A thrust bearing sits in a bracket and must be held from behind. Take the shaft axis and the floor of the bracket's recess as datum.

The recess is 38 x 24 mm with fully round ends and 1.85 mm deep. It has two M3 threads, 6.5 mm deep, 13.5 mm either side of the axis on the long centreline. The bearing's outer ring is 21 mm in diameter and stands 0.05 mm above the floor. Its inner ring, 14.6 mm outside, turns, and so does an 18 mm lock nut that passes through the plane of your part. A coupling turns 6 mm behind the bracket's back.

The ring pushes on your part with 188 N in work and 680 N if the motor stalls. The place is dry and lightly greased. Plan for 1,200 a year.

It is a flat clamp, so it is laser cut from 2.28 mm S355 sheet and blackened; steel is three times as stiff as aluminium at this thickness.

The outline, 37.6 x 23.6 mm with round ends, leaves 0.2 mm all round in the recess. The 19 mm bore clears the lock nut by 0.5 mm all round and leaves a 1 mm wide contact on the outer ring, well away from the inner one. Because the ring stands 0.05 mm proud, the cover bears on it before it meets the floor.

Two countersinks, 6.8 mm wide, take M3 screws with flat heads, so nothing stands up towards the coupling. The cover itself rises about 0.5 mm above the bracket's back.

The weak places are the strips beside the bore, 2.3 mm wide. Whether they hold a stall's 680 N without bending has to be tested.

CAD program (build123d, mm):

```python
"""Bearing cover. The shaft axis is z; the countersunk outer face is at z = 0, and the face towards the bearing and the recess floor at z = 2.28."""

from build123d import *

FLIP = Rot(180, 0, 0)
CLEAR = {3: 3.4, 4: 4.5, 5: 5.5}  # ISO 273 clearance holes
COUNTERSINK = {3: 6.8, 4: 9}  # for ISO 10642 heads
LIP_D = 19
COVER_L = 37.6
COVER_W = 23.6
COVER_SCREWS = [(-13.5, 0), (13.5, 0)]
SHEET = 2.28

with BuildPart() as cover:
    with BuildSketch():
        SlotOverall(COVER_L, COVER_W)
    extrude(amount=SHEET)
    Hole(LIP_D / 2)
    with Locations(*COVER_SCREWS), Locations(FLIP):  # for ISO 10642 M3
        CounterSinkHole(CLEAR[3] / 2, COUNTERSINK[3] / 2, counter_sink_angle=90)

result = cover.part
```
